When a transfer cart is craned, it hangs on swing-out links. Each link turns on a pin held between two of these parts, inside the end of a hollow beam. Take the pin's axis as datum.

- Pin: 30 mm diameter, 60 mm long, fixed in the part.
- Link: 25 mm thick, with 1 mm of play on each side. It must stay free to turn.
- Beam's top wall: inner face 40.5 mm above the axis.
- A cross plate closes the beam 45 mm behind the axis.
- The beam ends 40 mm in front; nothing may stick out.
- Worst lift: the link levers on the beam's edge and pulls the pin down. This part takes 43 kN of it.
- Yearly need: 480.

The load pulls down, away from the top wall, so the part needs a long joint to the cross plate behind as well. I make it a bracket shape: 70 mm of edge along the top wall and about 120 mm down the cross plate, tapering to the front.

It is 10 mm S355, laser cut. The pin bears on it with 43 kN ÷ (30 × 10) = 143 MPa. About 38 mm of steel remains straight under the hole.

The hole is 30.4 mm, an easy fit for a pin that is then welded. With 10 mm cheeks the 60 mm pin stands 6.5 mm proud on the outside, room for the bead. All welds lie on the side away from the link, so its 1 mm of play stays clean.

The front edge stops 5 mm inside the beam's end. A 10 mm snip clears the corner between top wall and cross plate.

The model, in CadQuery:

```python
"""Lug cheek."""

import cadquery as cq

FIT_UP = 0.4
LUG_W = 80
LUG_PIN_D = 30
LUG_ROOF = LUG_W / 2 + 0.5
POCKET_BACK = 45
LUG_CHEEK_T = 10
LUG_CHEEK_R = 35
LUG_CHEEK_ROOT = 90


def make_lug_cheek():
    """Drawn about the link's pin; it is welded to the cross plate and to the beam's top wall, on its side away from the link."""
    return (
        cq.Workplane("XY")
        .polyline([(-POCKET_BACK, LUG_ROOF), (LUG_CHEEK_R, LUG_ROOF), (LUG_CHEEK_R, -25), (-POCKET_BACK, -LUG_CHEEK_ROOT)])
        .close()
        .moveTo(0, 0)
        .circle((LUG_PIN_D + FIT_UP) / 2)
        .extrude(LUG_CHEEK_T)
        .edges("|Z").edges(">X").edges("<Y").fillet(30)
        .edges("|Z").edges("<X").edges(">Y").chamfer(10)
    )


result = make_lug_cheek()
```
